Rear half of a robot's drawer: it holds filter and blower and forms part of the robot's underside and rear. Sizes in mm; x from the centreline, y rearward from the middle, heights from the floor.

- Bay, at height 11: x ±77.4 to y 132, widening to ±89.4 at y 149; its walls lean outward by 0.6° as they rise. Robot's rear: radius 170 about (0, 7). Underside at 11, rising to 18 beyond radius 141.
- Dust box in front: 2 mm hinge pins, knurled 0.2 over size at the outer end, at y 56.5, height 13.2, fixed outside x ±72.7. Its foam seal meets a frame at y 59.1, opening x ±67, 23 to 63.8 high, leaning forward 0.5°.
- Filter bulkhead: 3 thick, y 105 to 108. Blower eye: 26.
- Lid: at 70; 2.9 screws from below at (±66, 91.5), (±72, 141), seats at 57.
- Latch: 18 wide, back at y 174, foot at 48, thumb ledge 14 wide from 52 up; sinks 3 on a 5 mm spring.
- Contact block: 14 wide, 4 thick, outer face at x 77.6, middle at y 121, from 61 up.

Air leaves rearward, and fingers need a hold there. 60,000 a year.

This is a deep open tray, moulded in ABS with 2 mm walls and 0.6° of draft, so that it leaves the mould upward. Only the hinge holes and the rear openings lie across. Each hinge hole gets a side pin, and one slide drawn backward forms everything in the rear wall.

Eighteen exhaust slots of 1.6 x 26 mm give about 740 mm², more than the blower eye's 531 mm², so they don't throttle it. Beside the latch are two finger windows of 18 x 20 mm. A closed well behind each keeps fingers and exhaust air apart.

The hinge holes are 1.98 mm, to grip the pins; the dust box turns on them. Pairs of ribs on the side walls hold the bulkhead in a slot that is 3.2 mm wide at the foot and, with the draft, 4.3 mm at the top, so it drops in from above without screws; two ribs under the lid then hold its top edge. The seal frame leans by the 0.5° that its partner has, which keeps the foam's squeeze even. Screws reach the lid through four deep wells in the floor.

The model, in CadQuery:

```python
"""Fan housing."""

from math import hypot, radians, sqrt, tan
import cadquery as cq

WALL = 2
DRAFT, DEEP = 1, 0.6  # degrees: usual, and on tall walls
LARGE, SMALL = 2.9, 2.2  # thread-forming screws
CLEAR = {LARGE: 3.3, SMALL: 2.5}
GRIP = {2: 1.98, 3: 2.97}  # holes for pressed pins, which are knurled or shut in at both ends
SIDES = {1: "left", -1: "right"}
RADIUS = 170
SPLIT = 7
BELLY_R = 141
CHAMFER = 6
BELLY_Z = 11
LEDGE_Z = 18
FLOOR_Z = BELLY_Z + WALL
WELL_BEVEL = 0.6
DRAWER_X = 77
FLARE = [(77, 132), (89, 149)]
LID_Z = 70
HINGE_Y = 56.5
HINGE_R = 2.2
KNUCKLE_X = 72.3
HINGE_GRIP = GRIP[2]
HINGE_Z = BELLY_Z + HINGE_R
FAN_FRAME = (59.1, 62)
FRAME_X = 67
FRAME_Z = (23, 63.8)
SEAL_LEAN = 0.5
DRAWER_WELLS, DRAWER_WELL_D, DRAWER_WELL_TOP = [(66, 91.5), (72, 141)], 8.6, 57
HOLDER_Y = 106
HOLDER_GAP, HOLDER_SEAL = 2.2, 3  # a foam frame of square section fills the gap round the filter holder
HOLDER_FRONT = HOLDER_Y + WALL - HOLDER_SEAL
VENTS, VENT_W, VENT_Z = [38 + 4 * k for k in range(9)], 1.6, (38, 64)
GRIP_X, GRIP_Z, GRIP_Y = (13, 31), (42, 62), 161  # a finger hold each side of the latch: a window with a well behind it
CONTACT_Y = 121
CONTACT_W = 14
CONTACT_Z = 61
LATCH_Y, LATCH_Z, LATCH_X, LATCH_TRAVEL, THUMB_Z = 174, 48, 9, 3, 52


def lean(height, draft=DEEP):
    return height * tan(radians(draft))


def block(x0, x1, y0, y1, z0, z1, draft=DRAFT):
    """A block that has the given size at z0 and narrows toward z1 by the draft."""
    length, width, height = abs(x1 - x0), abs(y1 - y0), z1 - z0
    d = lean(height, draft)
    return cq.Workplane("XZ", origin=((x0 + x1) / 2, (y0 + y1) / 2, z0)).wedge(
        length, height, width, d, d, length - d, width - d, centered=(True, False, True)
    )


def cones(places, d, z0, z1, draft=DRAFT):
    """Round pegs of diameter d at z0 that narrow toward z1 by the draft."""
    height = z1 - z0
    return cq.Workplane(
        obj=cq.Compound.makeCompound(
            [cq.Solid.makeCone(d / 2, d / 2 - lean(height, draft), height, cq.Vector(x, y, z0)) for x, y in places]
        )
    )


def turned(profile, x=0, y=0):
    """A profile of (r, z) revolved about the upright through x, y."""
    return cq.Workplane("XZ", origin=(x, y, 0)).polyline(profile).close().revolve(360, (0, 0, 0), (0, 1, 0))


def above(inset):
    """All that lies above the underside, with its low middle and chamfer, as it lies inset into the wall."""
    r, low, ledge = BELLY_R - 0.45 * inset, BELLY_Z + inset, LEDGE_Z + inset
    return turned([(0, low), (r, low), (r + CHAMFER, ledge), (200, ledge), (200, 100), (0, 100)], 0, SPLIT)


def seal_face(y, z):
    """Where a sealing face lies at a height: both lean forward alike, so the gasket is squeezed by a quarter all round."""
    return y - lean(z - BELLY_Z, SEAL_LEAN)


def fan_housing_plan(less, front):
    """The drawer's sides and flare within the round rim, widening upward."""
    (x0, y0), (x1, y1) = FLARE
    height = LID_Z - BELLY_Z
    d = lean(height)
    # Both corners of the flare move alike as the walls lean out, so each side is an oblique prism
    shift = d * (hypot(x1 - x0, y1 - y0) - (y1 - y0)) / (x1 - x0)
    points = [(-5, front), (x0 - less, front), (x0 - less, y0 + less / 3), (x1 - less, y1 + less / 3), (x1 - less, 200), (-5, 200)]
    wire = cq.Wire.makePolygon([cq.Vector(x, y, BELLY_Z) for x, y in points], close=True)
    half = cq.Workplane(obj=cq.Solid.extrudeLinear(wire, [], cq.Vector(d, -shift, height)))
    r = RADIUS - 0.6 - less
    rim = cq.Solid.makeCone(r, r + d, height, cq.Vector(0, SPLIT, BELLY_Z))
    return half.union(half.mirror("YZ")).intersect(cq.Workplane(obj=rim))


def fan_housing_shell():
    return (
        fan_housing_plan(0, HINGE_Y - 2)
        .cut(block(-100, 100, HINGE_Y - 20.3, HINGE_Y - 0.3, BELLY_Z, LID_Z, -DEEP))
        .intersect(above(0))
        .cut(fan_housing_plan(WALL, 50).intersect(above(WALL)))
        .cut(block(-KNUCKLE_X - 0.3, KNUCKLE_X + 0.3, 50, FAN_FRAME[0] + 1, BELLY_Z, FLOOR_Z + 1, -DRAFT))
    )


def fan_housing_blank():
    wells = [(s * x, y) for s in SIDES for x, y in DRAWER_WELLS]
    side, root = DRAWER_X - WALL, BELLY_Z + 1

    # Screw wells; then grooves for the filter holder, the finger wells and the latch's guide
    body = cones(wells, DRAWER_WELL_D + 2 * 1.8, root, DRAWER_WELL_TOP + 1, DEEP)
    for s in SIDES:
        for y in (HOLDER_FRONT - 2.4, HOLDER_Y + WALL + 0.1):
            body = body.union(block(s * (side - 5), s * (side + 1.4), y, y + 2.3, root, LID_Z - 6, DEEP))
    for y in (HOLDER_FRONT - 0.85, HOLDER_Y + WALL + 0.85):
        body = body.union(block(-side + 3, side - 3, y - 0.7, y + 0.7, root, FLOOR_Z + HOLDER_GAP + 1.5))
    rim = cq.Workplane("XY", origin=(0, SPLIT, 0)).circle(RADIUS - 0.8).extrude(LID_Z)
    for s in SIDES:
        well = block(s * (GRIP_X[0] - 3.4), s * (GRIP_X[1] + 3.6), GRIP_Y - 2.7, 180, root, LID_Z - 0.2, DEEP)
        body = body.union(well.intersect(rim))
    body = body.union(block(-LATCH_X - 2.4, LATCH_X + 2.4, LATCH_Y - 8.4, LATCH_Y + 1.6, root, LID_Z - 0.2, DEEP))
    body = body.cut(block(-LATCH_X + 0.1, LATCH_X - 0.1, LATCH_Y - 5.9, LATCH_Y + 3, root, LID_Z, -0.5))
    for s in SIDES:
        body = body.cut(block(s * (GRIP_X[0] - 1.1), s * (GRIP_X[1] + 1), GRIP_Y, 180, root, LID_Z, -0.5))
    for s in SIDES:
        body = body.union(block(s * (LATCH_X - 1.6), s * (LATCH_X + 0.9), LATCH_Y - 0.2, LATCH_Y + 1.5, root, LATCH_Z + 8, 0.5))
    body = body.union(cones([(0, LATCH_Y - 3)], 3.7, root, LATCH_Z - LATCH_TRAVEL - 5, DEEP))
    body = body.intersect(above(1)).union(fan_housing_shell())

    # Hinge ears
    ear = (
        cq.Workplane("YZ")
        .moveTo(HINGE_Y + 4, BELLY_Z)
        .lineTo(HINGE_Y - 0.5, BELLY_Z)
        .threePointArc((HINGE_Y - HINGE_R, HINGE_Z), (HINGE_Y, HINGE_Z + HINGE_R))
        .lineTo(HINGE_Y + 4, HINGE_Z + HINGE_R - 1)
        .close()
        .extrude(80, both=True)
        .intersect(block(-DRAWER_X, DRAWER_X, -100, 100, BELLY_Z, 20, -DEEP))
        .cut(block(-KNUCKLE_X - 0.4, KNUCKLE_X + 0.4, -100, 100, BELLY_Z, 20, -DRAFT))
    )
    body = body.union(ear)

    # A sill and two jambs between the drawer's walls; the lid brings the lintel
    seat = (
        cq.Workplane("YZ")
        .polyline([(FAN_FRAME[0], BELLY_Z), (FAN_FRAME[0] + 1, BELLY_Z), (FAN_FRAME[0] + 1, LID_Z), (seal_face(FAN_FRAME[0], LID_Z), LID_Z)])
        .close()
        .extrude(80, both=True)
        .intersect(block(-KNUCKLE_X, KNUCKLE_X, -100, 100, BELLY_Z, LID_Z, SEAL_LEAN))
    )
    body = body.union(seat)
    body = body.union(block(-DRAWER_X + 0.5, DRAWER_X - 0.5, *FAN_FRAME, BELLY_Z, LID_Z, SEAL_LEAN))
    body = body.cut(block(-FRAME_X, FRAME_X, FAN_FRAME[0] - 1, FAN_FRAME[1] + 1, FRAME_Z[0], LID_Z + 1, -DEEP))

    # Deep screw wells, each with a seat for the boss that stands on it
    top = DRAWER_WELL_TOP
    body = body.cut(cones(wells, DRAWER_WELL_D, BELLY_Z, top - WALL, DEEP))
    seat = [(0, top - 3), (CLEAR[LARGE] / 2 - 0.05, top - 3), (CLEAR[LARGE] / 2, top), (3.05, top), (3.4, top + 1), (0, top + 1)]
    for x, y in wells:
        mouth = LEDGE_Z if hypot(x, abs(y) - SPLIT) > BELLY_R else BELLY_Z
        body = body.cut(turned(seat, x, y))
        body = body.cut(cones([(x, y)], DRAWER_WELL_D + 2 * WELL_BEVEL, mouth, mouth + 1, 45))

    body = body.cut(block(-7.2, 7.2, LATCH_Y - 1, 180, THUMB_Z - LATCH_TRAVEL, LID_Z + 1, -DEEP))
    contact = (CONTACT_W + 0.2) / 2
    return body.cut(block(DRAWER_X - 4, DRAWER_X + 4, CONTACT_Y - contact, CONTACT_Y + contact, CONTACT_Z, LID_Z + 1, -DRAFT))


def rounded(length, width, r):
    return cq.Sketch().rect(length, width).vertices().fillet(r)


def rear_openings():
    """The exhaust slots and the finger windows, as the blades that are drawn out backward"""
    openings = [(x - VENT_W / 2, x + VENT_W / 2, *VENT_Z, 0.7) for x in VENTS] + [(*GRIP_X, *GRIP_Z, 3)]
    blades = []
    for s in SIDES:
        for x0, x1, z0, z1, r in openings:
            inside = SPLIT + sqrt((RADIUS - 0.6 - WALL) ** 2 - x1**2) - 0.5
            d = lean(200 - inside, 0.5)
            blades.append(
                cq.Workplane("XZ", origin=(s * (x0 + x1) / 2, inside, (z0 + z1) / 2))
                .placeSketch(
                    rounded(x1 - x0, z1 - z0, r),
                    rounded(x1 - x0 + 2 * d, z1 - z0 + 2 * d, r + d).moved(cq.Location(cq.Vector(0, 0, inside - 200))),
                )
                .loft(ruled=True)
            )
    return blades


result = fan_housing_blank()
for s in SIDES:
    hinge_hole = cq.Solid.makeCylinder(HINGE_GRIP / 2, 60, cq.Vector(s * (DRAWER_X - 12.3), HINGE_Y, HINGE_Z), cq.Vector(s, 0, 0))
    result = result.cut(cq.Workplane(obj=hinge_hole))
for blade in rear_openings():
    result = result.cut(blade)
```
